Please design the front frame of a robot's screen housing. It closes the housing's edge and surrounds the glass; 150 a year.

The housing is a white ABS shell, 350 x 233 mm outside with 25 mm corner radii and 3 mm walls, open to the front. The frame is bonded to it and has to locate itself while the adhesive sets. The display's cover glass is 337 x 220 x 3 mm with 18.5 mm corners, and should lie flush. A bracket of its own carries the display's weight. The display goes in from the front after the frame is bonded on; the body behind its glass is 236 x 150 mm.

People touch the screen and its edge all day. The joint to the shell should look like one line.

White ABS matches the shell in colour and bonds well to it, and a frame of this size fits a modest injection mould.

Outside, it continues the shell's 350 x 233 mm outline, 5.5 mm thick, with a 3 mm radius on the front edge where hands touch it. One degree of draft lets it leave the mould.

The glass lies in a rebate 3 mm deep and 0.5 mm larger all round. A ledge about 5 mm wide and 2.5 mm thick remains behind it, which backs the glass's edge and hides the gap. It need not be stronger, since the display hangs on its bracket. The opening inside the ledge is 327 x 210 mm, so the display's body passes easily.

At the back a spigot 3 mm deep enters the shell with 0.1 mm of play. It centres the frame during bonding and gives the adhesive a second surface. Its wall is 1.9 mm, thin enough to cool without marking the front.

A solid rim would be about 6 mm wide and 5.5 mm thick, where moulded ABS should stay under about 3.5 mm, so its front would sink and the frame could warp. The rim's rear face therefore has a groove 1.6 mm wide and 3 mm deep, close round the outside of the spigot. That leaves about 3.3 mm of plastic at the thickest and 1.4 mm at the thinnest, under the front edge's radius. Outside the groove, a lip 1.5 mm wide still meets the shell's edge in one line.

The model, in CadQuery:

```python
"""Bezel."""

import cadquery as cq

COVER_GAP = 0.1
DRAFT = 1  # degrees; the walls lean so that the frame leaves its mould
HEAD_W = 350
HEAD_H = 233
HEAD_R = 25
SHELL_T = 3
BEZEL_T = 5.5
BEZEL_SPIGOT = 3
BEZEL_LIP, BEZEL_GROOVE = 1.5, 3  # the groove's depth; it lies between lip and spigot
GLASS_W = 337
GLASS_T = 3


def head_outline(inset=0):
    return (
        cq.Sketch()
        .rect(HEAD_W - 2 * inset, HEAD_H - 2 * inset)
        .vertices()
        .fillet(HEAD_R - inset)
    )


def head_block(z, inset, height, taper=DRAFT):
    return (
        cq.Workplane("XY", origin=(0, 0, z))
        .placeSketch(head_outline(inset))
        .extrude(height, taper=taper)
    )


def make_bezel():
    """The white rim with the glass's rebate; its spigot is bonded into the shell."""
    bezel = head_block(-BEZEL_T, 0, BEZEL_T).faces(">Z").edges().fillet(3)
    # a groove round the spigot's root cores the rim from behind, so that its front doesn't sink
    bezel = (
        bezel.cut(head_block(-BEZEL_T, BEZEL_LIP, BEZEL_GROOVE))
        .union(head_block(-BEZEL_T, SHELL_T + COVER_GAP, BEZEL_GROOVE, taper=-DRAFT))
        .union(head_block(-BEZEL_T, SHELL_T + COVER_GAP, -BEZEL_SPIGOT))
    )
    rim = (HEAD_W - GLASS_W) / 2
    return (
        bezel.cut(head_block(0, rim - 0.5, -GLASS_T))
        .cut(head_block(0, rim + 5, -BEZEL_T))
        .cut(head_block(-BEZEL_T - BEZEL_SPIGOT, SHELL_T + 2, BEZEL_SPIGOT))
    )


result = make_bezel()
```
